Behind this door stands the bin that catches a granulator's regrind. The operator opens it at every emptying. x runs right from the middle, y rearward from the rotor axis, z up from the floor.

- The opening lies between jambs at x -179 and 179, with its front face at y -270. Its lower edge is at z 100.
- The edge of the base floor, at y -266, stops the door.
- A cover over the bin has its underside at z 380. Above it the operator must reach a clamp knob.
- The hinge, from z 110 to 378, has its axis at x -182, y -275. Its leaf lies on the door's outer face. The door swings 180°.
- A sprung slide latch snaps into a 42 x 30 window in 4 mm sheet. Its bolt reaches 53 from the window's middle and must catch 5 behind the right jamb.
- The bin's handle reaches forward to y -264; the shut door must keep the bin home.
- Hand load 150 N; 200 doors a year.

A flat plate does all of this: 354 x 278 x 4, laser cut from S235. The latch is made for 4 mm sheet, and at that thickness the door needs no folded edges.

It leaves 2 to each jamb. The top stops at z 380, level with the cover's underside, so the bin is hidden while the clamp knob above stays within reach. The lower edge is at z 102.

With its outer face flush with the jambs, the door has its inner face at y -266, where it rests on the edge of the floor. The bin's handle ends 2 short of that face, so the bin can creep forward by no more than 2.

The latch window is centred at x 131, because 131 + 53 puts the bolt's tip at x 184, 5 behind the jamb. It sits at z 232, near mid-height.

The door weighs about 3 kg (354 x 278 x 4 mm of steel), which the long hinge carries along nearly its whole height. The corners are rounded to 6.

The model, in CadQuery:

```python
"""Bin door."""

import cadquery as cq

BASE_T = 4
BASE_FRONT = -270
IN_FRONT = BASE_FRONT + BASE_T
OPENING_X = 179
BIN_DOOR_Z = (102, 380)
SLIDE_LATCH = (131, 232)
SLIDE_LATCH_CUT = (42, 30)

result = (
    cq.Workplane("XZ", origin=(0, IN_FRONT, 0))
    .center(0, sum(BIN_DOOR_Z) / 2)
    .rect(2 * (OPENING_X - 2), BIN_DOOR_Z[1] - BIN_DOOR_Z[0])
    .extrude(BASE_T)
    .edges("|Y")
    .fillet(6)
)

latch_cut = (
    cq.Workplane("XZ", origin=(0, IN_FRONT, 0))
    .center(*SLIDE_LATCH)
    .rect(*SLIDE_LATCH_CUT)
    .extrude(BASE_T)
)

result = result.cut(latch_cut)
```
